This is the front half of a toy robot's body shell. Datum: neck axis, with heights from the floor; the front is -y.

- Rear half: meets it at y = 0, where the half-width is 47.3 at z = 55, 45.7 at 76 and 41 at 104. Its screws arrive at y = -14, at (±37, 56) and (±21, 103).
- Base: deck at z = 36.4; 2.3 mm screws rise to z = 42.7 at (±32.3, -28).
- Neck: 28.5 mm journal from z = 119.4 to 123.2, with a friction ring. A 35 mm foot below it keeps the neck in.
- Arms: 14.4 mm pegs, 11.5 long with a ring groove in the last 2, inward from (±41, 0, 104), axes raised 12 degrees outward. A 19 mm cap on each peg's inner end keeps the arm in. A 5 mm lug 15.5 below each axis must stop at 30 degrees.
- Chest cover, 2 mm thick, over |x| < 34 above z = 48; screws from inside at (±29, 64), (±29, 86), (±11, 115.4). A card guide bears at y = -35.
- Reader board: back at y = -38.35, screws at (21, 63.5) and (21, 87.5), lead at z = 75.5.
- Load: 30 N at a hand, 60 below the shoulder.
- 100,000 a year.

Neck and arms turn in this shell, so I split the neck and shoulder bores along the seam: the joints are laid in, and the rear half closes them. It is moulded in ABS with 2.2 mm walls, which also takes thread-forming screws.

The top is 3.4 mm thick to bear the neck in a 28.8 mm bore. Behind each shoulder a box has two cross walls, which meet the peg's full diameter about 7 mm apart. The 30 N tug gives 1,800 / 7 = 257 N on each. Beside the ring groove the inner wall bears on only 14.4 x 1.2 mm, which makes 15 MPa. The bores' edges are eased at the seam so that closing doesn't nip the rings. Slots for the lugs end at 30 degrees.

The skin is sunk 2.3 mm under the cover and flat at y = -35, which gives guide and reader a true seat. The reader stands on two bosses, with a port for its lead.

The two base screw holes run upward, across the mould's opening, so they need a slide, which carries both core pins. A 1.5 mm tongue lines up the seam.

The part in CadQuery (millimetres):

```python
"""Torso front."""

import math
import cadquery as cq

ARM_RANGE = 30
WALL = 2.2
THIN = 1.5
SEAT = 1.3  # under a screw's head, where the boss behind it is short
DRAFT = 0.6
PLAY = 0.15
LIP_H, LIP_IN = 1.5, 1.15  # tongue on a seam: its height, and how far it lies under the skin
PILOT_D = 1.84
CLEAR_D = 2.6
BOSS_D = 4.8
SMALL_PILOT_D = 1.6
SMALL_BOSS_D = 4
WELL_D = 5.2  # takes a screw's head or a boss
READER_T = 1
DECK_Z = 36.4
WAIST_SCREW = (32.3, 28)
WAIST_BLOCK = 2.6
EGG = ((44.4, 33), (46, 37), (48.3, 43.5), (50.2, 52), (51, 62), (51, 70), (50.2, 81), (47.6, 94), (42.6, 106), (36.5, 115.5), (32.2, 120.4), (26, 125.5), (21.5, 128.3))  # radius, height
FLANK = ((48.2, 30), (47.3, 55), (45.7, 76), (43.2, 93), (41, 104), (37.2, 119), (33.6, 131))  # the flat under each arm: x, height
TORSO_TOP = 125.5
BIB_EDGE, BIB_BOTTOM, BIB_FOOT = ((33.8, 66), (34, 80), (32.8, 103), (30.3, 121), (28.5, 131)), 47.8, 12
RECESS, PANEL_Y = 2.3, -35  # the torso lies this deep under its bib, and is flat at y = PANEL_Y behind the card guide
RECESS_STEP = ((-31, 50), (-31, 66), (-28.5, 85), (-23.3, 98), (-17.8, 105), (-11.4, 110), (-3, 113), (1, 114), (1, 50))  # y, z: blunts its edge inside
GUIDE_SCREW_X = 29
GUIDE_SCREW_Z = (64, 86)
READER_Y = -39.35
READER_SCREW_Z = (63.5, 87.5)
SENSOR_X = 21
READER_PLUG_Z = 75.5
READER_PORT = (7, 14)
YOKE_SCREW, YOKE_BOSS_Y = (11, 115.4), 26.6
TORSO_SCREWS, TORSO_SCREW_Y = ((37, 56), (21, 103)), -14
SHOULDER_X, SHOULDER_Z, SHOULDER_TILT = 41, 104, 12
PEG_D = 14.4
PEG_L = 11.5
BEARING_T = 3.4
BEARING_W = 19.6
ARM_LUG_D = 5
ARM_LUG_AT = 15.5
JOURNAL_D = 28.5
X, Y, Z = cq.Vector(1, 0, 0), cq.Vector(0, 1, 0), cq.Vector(0, 0, 1)
SIDES = (1, -1)


def sin(degrees):
    return math.sin(math.radians(degrees))


def cos(degrees):
    return math.cos(math.radians(degrees))


def tan(degrees):
    return math.tan(math.radians(degrees))


def pairs(*points):
    return [(side * x, z) for x, z in points for side in SIDES]


def group(solids):
    """Several solids on one stack, to be added or cut together."""
    return cq.Workplane().newObject(solids)


def post(at, way, d, length, draft=DRAFT):
    """A round boss or core pin: d across at its free end, growing with the draft toward its root."""
    return cq.Solid.makeCone(d / 2, d / 2 + length * tan(draft), length, cq.Vector(at), way)


def bore(at, way, d, length):
    return cq.Solid.makeCylinder(d / 2, length, cq.Vector(at), way)


def pilot(at, way, length, d=PILOT_D):
    """The cored hole for a thread-forming screw, narrowing from its mouth."""
    return post(at, way, d, length, -DRAFT)


def rib(at, way, across, wide, thick, length, draft=DRAFT):
    """A rib or block: wide by thick at its free end, growing with the draft toward its root."""
    grow, normal = length * tan(draft), across.cross(way)
    plane = cq.Plane(cq.Vector(at) - across * (wide / 2) - normal * (thick / 2), across, normal)
    return cq.Solid.makeWedge(wide, length, thick, -grow, -grow, wide + grow, thick + grow).moved(cq.Location(plane))


def span(x0, x1, y0, y1, z0, z1):
    """A block between two limits on each axis."""
    return cq.Solid.makeBox(abs(x1 - x0), abs(y1 - y0), abs(z1 - z0), cq.Vector(min(x0, x1), min(y0, y1), min(z0, z1)))


def within(skin, features):
    """Bosses and ribs, cut off where they would break through the skin."""
    return group([solid for feature in features for solid in feature.intersect(skin.val()).Solids()])


def set_in(points, inset):
    """Points of a rising curve (x, height), moved square to it toward the middle."""
    curve = cq.Edge.makeSpline([cq.Vector(x, 0, z) for x, z in points])
    moved = [curve.positionAt(k / 24) + curve.tangentAt(k / 24).cross(Y) * inset for k in range(25)]
    return [(p.x, p.z) for p in moved]


SHOULDER = cq.Location(cq.Plane((SHOULDER_X, 0, SHOULDER_Z), (0, 1, 0), (cos(SHOULDER_TILT), 0, sin(SHOULDER_TILT))))
SHOULDERS = {1: SHOULDER, -1: cq.Location(cq.Vector(0, 0, 0), Z, 180) * SHOULDER}
NECK_SEAT = TORSO_TOP - RECESS
GUIDE_SCREWS = pairs(*[(GUIDE_SCREW_X, z) for z in GUIDE_SCREW_Z])
READER_SCREWS = [(SENSOR_X, z) for z in READER_SCREW_Z]


def level(top, bottom):
    """The room between two heights, closing in from the seam by the draft."""
    return rib((0, 1, (top + bottom) / 2), -Y, X, 140, top - bottom + 2 * tan(DRAFT), 70, -DRAFT)


def egg(inset, top, bottom):
    """The front half of the torso's egg, that far under its skin."""
    line = set_in(EGG, inset)
    return (
        cq.Workplane("XZ")
        .spline(line)
        .lineTo(0, line[-1][1])
        .lineTo(0, line[0][1])
        .close()
        .revolve(180, (0, 0, 0), (0, -1, 0))
        .intersect(level(top, bottom))
    )


def flanks(inset):
    """What the flats under the arms take off the egg; they lean in from the seam by 1 degree."""
    cuts = []
    for hand in SIDES:
        line = [(hand * x, z) for x, z in set_in(FLANK, inset)]
        outline = (
            cq.Workplane("XZ")
            .spline(line)
            .lineTo(line[-1][0] + hand * 30, line[-1][1])
            .lineTo(line[0][0] + hand * 30, line[0][1])
            .close()
            .val()
        )
        cuts.append(cq.Solid.extrudeLinear(outline, [], cq.Vector(-hand * tan(1), -1, 0) * 60))
    return group(cuts)


def bib_field(grow):
    """The outline of the bib, drawn through the torso."""
    outlines = []
    for y, more in ((1, 0), (-60, 61 * tan(DRAFT))):
        out = grow + more
        foot = BIB_BOTTOM - out
        reach = (BIB_EDGE[0][0] + out - BIB_FOOT, BIB_EDGE[0][1] - foot)
        top_x, top_z = BIB_EDGE[-1][0] + out, BIB_EDGE[-1][1]
        edges = [
            cq.Edge.makeLine(cq.Vector(-BIB_FOOT, y, foot), cq.Vector(BIB_FOOT, y, foot)),
            cq.Edge.makeLine(cq.Vector(top_x, y, top_z), cq.Vector(-top_x, y, top_z)),
        ]
        for hand in SIDES:
            line = [cq.Vector(hand * (x + out), y, z) for x, z in BIB_EDGE]
            start, up = cq.Vector(hand * BIB_FOOT, y, foot), (line[1] - line[0]).normalized()
            edges.append(cq.Edge.makeBezier([start, start + X * (hand * 0.7 * reach[0]), line[0] - up * (0.7 * reach[1]), line[0]]))
            edges.append(cq.Edge.makeSpline(line))
        outlines.append(cq.Wire.assembleEdges(edges))
    return cq.Workplane(obj=cq.Solid.makeLoft(outlines, True))


def torso_skin(inset=0.0, bottom=DECK_Z):
    """The white front half of the torso as a solid, that far under its surface, with the recess for the bib."""
    under = egg(RECESS + inset, NECK_SEAT - inset * BEARING_T / WALL, DECK_Z + 1)
    under = under.cut(span(-60, 60, PANEL_Y + inset, -70, 0, 140))
    recess = bib_field(PLAY + inset).cut(under)
    if inset == WALL:
        recess = recess.cut(cq.Workplane("YZ").polyline(RECESS_STEP).close().extrude(60, both=True))
    return egg(inset, TORSO_TOP - inset, bottom).cut(flanks(inset)).cut(recess)


def torso_seam(inset, y0, y1):
    """The outline of the torso's seam below the shoulders, that far under the skin, from y0 to y1."""
    line = set_in(FLANK, inset)
    return (
        cq.Workplane("XZ", origin=(0, y0, 0))
        .spline(line)
        .lineTo(0, line[-1][1])
        .lineTo(0, line[0][1])
        .close()
        .extrude(y0 - y1)
        .intersect(span(0, 60, -9, 9, TORSO_SCREWS[0][1] - 8, SHOULDER_Z - ARM_LUG_AT - ARM_LUG_D))
        .mirror("YZ", union=True)
    )


def shoulder_bearings():
    """A box behind each shoulder: its two cross walls bear the peg at both ends."""
    boxes = []
    for hand in SIDES:
        way, middle, deep = X * -hand, cq.Vector(0, 0, -PEG_L / 2 - 0.2), PEG_L - 0.8
        room = rib(middle + Z * 0.2, way, Y, BEARING_W - 2 * THIN, deep - 2 * (BEARING_T - 0.6), 40, -DRAFT)
        boxes.append(rib(middle, way, Y, BEARING_W, deep, 40).cut(room).moved(SHOULDERS[hand]))
    return boxes


def split_bore(d, start, length):
    """A bore along z that the plane x = 0 splits; its edges there are eased, so that the shells close without nipping the O-ring."""
    r = d / 2
    ease = [(x, hand * y) for hand in SIDES for x, y in ((3 * hand, r - 1.1), (0, r + 0.4), (-3 * hand, r - 1.1))]
    eased = cq.Workplane(origin=(0, 0, start)).polyline(ease).close().extrude(length)
    return eased.union(bore((0, 0, start), Z, d, length)).val()


def torso_notches():
    """The bores of neck and shoulders, and the slots whose ends stop the arms: half of each in each shell."""
    end, side_room = ARM_LUG_AT * sin(ARM_RANGE) + ARM_LUG_D / 2 + 0.03, ARM_LUG_D / 2 + 0.4
    shoulder = (
        split_bore(PEG_D + 2 * PLAY, -PEG_L - 1.5, 70),
        span(-end, end, -ARM_LUG_AT - side_room, side_room - ARM_LUG_AT * cos(ARM_RANGE), -6, 54),
    )
    neck = split_bore(JOURNAL_D + 2 * PLAY, NECK_SEAT - 6, 60).moved(cq.Location(cq.Vector(0, 0, 0), Z, 90))
    return group([neck, *(notch.moved(SHOULDERS[hand]) for hand in SIDES for notch in shoulder)])


def waist_pilots():
    return [pilot((x, -WAIST_SCREW[1], DECK_Z - 20), Z, 26.8, PILOT_D + 40 * tan(DRAFT)) for x in (WAIST_SCREW[0], -WAIST_SCREW[0])]


def waist_blocks():
    return [rib((x, WAIST_BLOCK - WAIST_SCREW[1], DECK_Z + 4), -Y, X, BOSS_D, 8, 16) for x in (WAIST_SCREW[0], -WAIST_SCREW[0])]


def yoke_cups(d, start):
    return [post((x, -start, z), -Y, d, 14) for x, z in pairs(YOKE_SCREW)]


inside = torso_skin(0.5)
shell = torso_skin().cut(torso_skin(WALL, DECK_Z - 1))
shell = shell.union(torso_seam(LIP_IN, -1, LIP_H).cut(torso_seam(WALL - 0.1, -2, 3)))  # tongue

bosses = [post((x, TORSO_SCREW_Y, z), -Y, BOSS_D, 30) for x, z in pairs(*TORSO_SCREWS)]
pads = [post((x, PANEL_Y + WALL + 0.3, z), -Y, 6, 3) for x, z in GUIDE_SCREWS]
cups = yoke_cups(WELL_D + 2.6, YOKE_BOSS_Y - SEAT)
shell = shell.union(within(inside, [*bosses, *pads, *waist_blocks(), *shoulder_bearings(), *cups]))

shell = (
    shell.cut(torso_notches())
    .cut(group([*yoke_cups(WELL_D, YOKE_BOSS_Y), *waist_pilots()]))
    .cut(group([pilot((x, TORSO_SCREW_Y, z), -Y, 10) for x, z in pairs(*TORSO_SCREWS)]))
    .cut(group([bore((x, -20, z), -Y, CLEAR_D, 20) for x, z in (*GUIDE_SCREWS, *pairs(YOKE_SCREW))]))
    .union(group([post((x, READER_Y + READER_T, z), Y, SMALL_BOSS_D, PANEL_Y - READER_Y) for x, z in READER_SCREWS]))  # carry the reader
    .cut(group([pilot((x, READER_Y + READER_T, z), Y, 4.6, SMALL_PILOT_D) for x, z in READER_SCREWS]))
)

wide, high = READER_PORT
grow = 4 * tan(DRAFT)
mouth = cq.Sketch().rect(wide, high).vertices().fillet(1.5)
root = cq.Sketch().rect(wide + 2 * grow, high + 2 * grow).vertices().fillet(1.5 + grow)
port = (
    cq.Workplane("XZ", origin=(SENSOR_X, PANEL_Y + 3, READER_PLUG_Z))
    .placeSketch(mouth, root.moved(cq.Location(cq.Vector(0, 0, 4))))
    .loft(ruled=True)
)

result = shell.cut(port)
```
